Design a bracket that holds one air pad, 120 mm long, 70 wide and 28 thick, against the undercut side of a stone guide, where x is measured from the guide's centre line and z from the table's surface, in mm. It hangs from a flat sole at z = −30 that ends at x = 130, on two M8 screws at x = 95, 50 mm apart along the guide; the pad bears at x = 54, z = −100 on a face whose normal points outward and 30° down, and its M12 × 1 stud needs a thread between 30 and 44 mm from that face, with an 11 mm hole for the air fitting 26 mm to one side or the other, as the bracket is used on both sides of the guide. The pad presses with 1,090 N at rest and 1,840 N when the machine brakes, the guide's top edge lies at x = 75, z = −64, a groove leaves room to x = 145 and z = −164, and 240 are made a year. On the groove side the bracket is also an end stop: if the bridge, about 250 kg at up to 300 mm/s, overruns its travel, the bracket's end face meets a rubber buffer 40 mm across and 30 long, centred 112 mm from the guide's centre line at z = −62.

The pad's push tries to swing the bracket outward about its own top outer edge, which a 2 mm radius puts at x = 128. Its line of action passes 97 mm from that edge and the screws sit 33 mm from it, so together they hold 1,840 × 97/33 = 5.4 kN. They get M8 threads 19 mm deep in a solid wedge that fills the corner under the sole.

A tab 14 mm thick and 80 mm wide carries the stud square to the guide's face. At its root, 24 mm from the stud, the stress is 1,840 × 24/(80 × 14²/6) = 17 MPa, and an 11 mm radius leads into the wedge. The heel stops at x = 82, 7 mm clear of the guide's edge.

The wedge's end face also takes the buffer. At full speed the bridge brings 250 × 0.3²/2 = 11 J; if the buffer gives 10 mm, it pushes with 2 × 11/0.010 = 2.2 kN along the guide. The pad adds 1,840 × cos 30° = 1.6 kN across the guide, and as the buffer's centre lies 112 − 95 = 17 mm outside the screws, it also twists the bracket, with 2.2 × 17/50 = 0.75 kN across at each screw. The worse one has to hold √((2.2/2)² + (1.6/2 + 0.75)²) = 1.9 kN by friction. The pad's downward pull takes 0.5 kN off each screw's grip, so 12 kN would hold only 0.15 × 11.5 = 1.7 kN; the screws are tightened to 15 kN each, over washers, and hold 0.15 × 14.5 = 2.2 kN each.

There is a fitting hole on each side of the stud, so one bracket serves all positions. The shape is a constant profile, milled lying down from 6061 plate; the slanted holes are drilled in a jig.

CAD program (FreeCAD, mm):

```python
"""Flank bracket."""

import math
import FreeCAD as App
import Part
from FreeCAD import Vector

WAY_TOP = -64
WAY_HALF = 75
WAY_UNDERCUT = 30
FLANK_PAD_Z = -100
PAD_T = 18
PORT_X = 26
PADS = {
    "Lift pad": 32,  # carries 1900 N, and grounds at 3900
    "Flank pad": 28,  # 1090 N, 2450
}
CARRIER = (20, 34)
FITTING_HOLE = 11
STUD_D = 12
FOOT_HALF = 130
FOOT_Z = tuple(WAY_TOP + PADS["Lift pad"] - PAD_T + z for z in CARRIER)
FLANK_L, FLANK_SCREW, FLANK_HEEL = 80, (95, 25), 82
PITCH = {2: 0.4, 3: 0.5, 4: 0.7, 5: 0.8, 6: 1, 8: 1.25, 10: 1.5}


def tan(degrees):
    return math.tan(math.radians(degrees))


def pos(x, y, z):
    return App.Placement(Vector(x, y, z), App.Rotation())


def behind(place, pad):
    """A thick pad's carrier stands further from the guide face."""
    return place * pos(0, 0, PADS[pad] - PAD_T)


FLANK = App.Placement(
    Vector(WAY_HALF + (FLANK_PAD_Z - WAY_TOP) * tan(WAY_UNDERCUT), 0, FLANK_PAD_Z),
    App.Rotation(Vector(0, 1, 0), 90 + WAY_UNDERCUT) * App.Rotation(Vector(0, 0, 1), 90),
)
FLANK_HOLES = [pos(FLANK_SCREW[0], i * FLANK_SCREW[1], FOOT_Z[0]) for i in (-1, 1)]


def holes(places, d, z0, z1):
    cylinder = Part.makeCylinder(d / 2, z1 - z0, Vector(0, 0, z0))
    return [cylinder.transformed(place.toMatrix()) for place in places]


def tapped(places, d, depth):
    """Blind threads into a face, with the tap drill two pitches deeper."""
    drill = round(d - PITCH[d] + 0.01, 1)
    return holes(places, d, -depth, 0) + holes(places, drill, -depth - 2 * PITCH[d], 0)


def stud_holes(place):
    """The M12 x 1 thread of a pad's stud, and the holes in which its air fitting keeps it from turning."""
    ports = [place * pos(x, 0, 0) for x in (PORT_X, -PORT_X)]
    z0, z1 = CARRIER[0] - 1, CARRIER[1] + 2
    return holes([place], STUD_D, z0, z1) + holes(ports, FITTING_HOLE, z0, z1)


def outline(points, radii):
    """A polygon with a radius at each corner."""
    arcs = []
    for i, (p, radius) in enumerate(zip(points, radii)):
        u = (points[i - 1] - p).normalize()
        v = (points[(i + 1) % len(points)] - p).normalize()
        half = u.getAngle(v) / 2
        length = radius / math.tan(half)
        middle = (u + v).normalize() * (radius / math.sin(half) - radius)
        arcs.append((p + u * length, p + middle, p + v * length))
    edges = []
    for i, (start, middle, end) in enumerate(arcs):
        edges.append(Part.Arc(start, middle, end).toShape())
        edges.append(Part.LineSegment(end, arcs[(i + 1) % len(arcs)][0]).toShape())
    return Part.Face(Part.Wire(edges))


def make_flank_bracket():
    """A wedge under the sole, with a tab for the stud."""
    carrier, top = behind(FLANK, "Flank pad"), FOOT_Z[0]

    def at(down, n):
        p = carrier.multVec(Vector(0, -down, n))
        return p.x, p.z

    throat = at(-55, CARRIER[0])
    points = [
        at(15, CARRIER[0]),
        at(15, CARRIER[1]),
        at(-24, CARRIER[1]),
        at(-24, CARRIER[1] + 16),
        (FOOT_HALF, top - 55),
        (FOOT_HALF, top),
        (FLANK_HEEL, top),
        (FLANK_HEEL, throat[1]),
        throat,
    ]
    profile = outline([Vector(x, -FLANK_L / 2, z) for x, z in points], [2, 2, 11, 2, 10, 2, 2, 2, 11])
    bracket = profile.extrude(Vector(0, FLANK_L, 0))
    for hole in stud_holes(carrier) + tapped(FLANK_HOLES, 8, 19):
        bracket = bracket.cut(hole)
    return bracket.removeSplitter()


result = make_flank_bracket()
Part.show(result)
```
